A conveyor in our mining robot runs between two sheet walls. Along each wall a 2 mm rubber lip seals the belt's edge, and something has to press that lip evenly against the wall. That is your part: two a year.

Measure along the belt from the tail roller's axis, and up from the belt's surface. The lip ends at 865. It lies flat on the wall from 5.5 to 27.5 high, then curls onto the belt. The wall has eight M4 bolts at 17.5 high, the first at 25 and the rest every 115 mm. The lip's bolt slots are 8.5 mm tall, so that it can be let down 4 mm as it wears.

At the tail end a rubber flap curls down between -3 and 12, then lies up to 9 high. A gate's foot crosses at 30 high. Abrasive soil slides past the part.

The part only has to spread the force of eight bolts along the rubber, so a plain flat bar does it: 6063, 15 x 3 mm, sawn to 851 mm and drilled 4.5 mm in a jig.

The slots settle the width. With a new lip a slot reaches 6.25 mm above the bolt, and with a worn one let down by 4 mm it reaches 6.25 mm below. A bar 7.5 mm either side of the bolts covers the slot by 1.25 mm in both positions, so soil can't get through. A 12 mm bar would leave it open.

The bar stands from 10 to 25 mm above the belt, 1 mm over the flap and 5 mm under the gate. It starts at 14, just past the flap's curl, and ends flush with the lip at 865.

CAD program (build123d, mm):

```python
"""Skirt. Flat bar that lies along X, measured from the tail roller's axis. Y points up from the line of the bolts, 17.5 above the belt, and Z = 0 is the middle of the thickness."""

from build123d import *

CLEAR = {3: 3.4, 4: 4.5, 5: 5.5, 6: 6.6, 8: 9}
SKIRT_W = 15
SKIRT_T = 3
SKIRT_FROM = 14
SKIRT_BOLT_SS = range(25, 865, 115)
SEAL_TO = 865
SKIRT_S = (SKIRT_FROM + SEAL_TO) / 2

with BuildPart() as skirt:
    with Locations((SKIRT_S, 0)):
        Box(SEAL_TO - SKIRT_FROM, SKIRT_W, SKIRT_T)
    with Locations(*[(s, 0) for s in SKIRT_BOLT_SS]):
        Hole(CLEAR[4] / 2)

result = skirt.part
```
